- Purpose: pushed from behind, it parts two clamping rods and shares its force between them.
- Datum: its back when released, on the axis of its 12 mm channel.
- Behind: the square end of an 11.97 mm rod, pushing with 16 kN over 3.5 mm.
- Ahead: two 11.97 mm rods, end to end at right angles to the channel, their axis 12.9 mm from the datum. Their heels form a 90 degree vee. Released, its sides are 4 mm apart at 9 mm from the datum. Once clamped, each rod can push back with 10.6 kN.
- A return spring lies across the vee, its near side 13.15 mm from the datum. It must never be touched.
- The two rods may stop up to 0.2 mm apart in stroke.
- MoS2 grease; a little coolant may creep in. 3,000 a year.

Sharing decides the diameter. At 11.7 mm in a 12 mm channel the wedge moves 0.15 mm toward either rod, which evens out 0.3 mm between them.

Its back is ground square, so it can slide on the driving rod's end while under load. Two 45 degree flats fit the vee. Each carries √(10.6² + 8.7²) = 13.7 kN when the rods push back, at friction 0.1, so the piece is 100Cr6: turned, milled, hardened, and ground on flats and back.

The tip is blunt, 4 mm wide and 9 mm from the back. After 3.5 mm of travel it stands at 12.5 mm, 0.65 mm short of the spring. Flats run out to a sharp edge would reach 2 mm further and hit it.

Behind the flats, 5 mm of round body remains to keep the wedge in line. The back's edge has a 0.5 mm chamfer.

The part in CadQuery (millimetres):

```python
"""Floating wedge."""

import cadquery as cq

CHANNEL_D = 12  # H7
ROD_EDGE = 0.5
LOOSE_D = CHANNEL_D - 0.3  # the wedge floats to share its force between the two rods
WEDGE_L, WEDGE_TIP = 9, 4


def rod(d, length, edge):
    """A chamfered rod standing on z = 0."""
    return cq.Workplane("XY").circle(d / 2).extrude(length).edges("%CIRCLE").chamfer(edge)


# 45 degree flats that rise to the tip
WEDGE_FLATS = (
    cq.Workplane("XZ")
    .polyline([
        (-WEDGE_TIP / 2 - WEDGE_L, 0),
        (WEDGE_TIP / 2 + WEDGE_L, 0),
        (WEDGE_TIP / 2, WEDGE_L),
        (-WEDGE_TIP / 2, WEDGE_L),
    ])
    .close()
    .extrude(LOOSE_D, both=True)
)

result = rod(LOOSE_D, WEDGE_L, ROD_EDGE).intersect(WEDGE_FLATS)
```
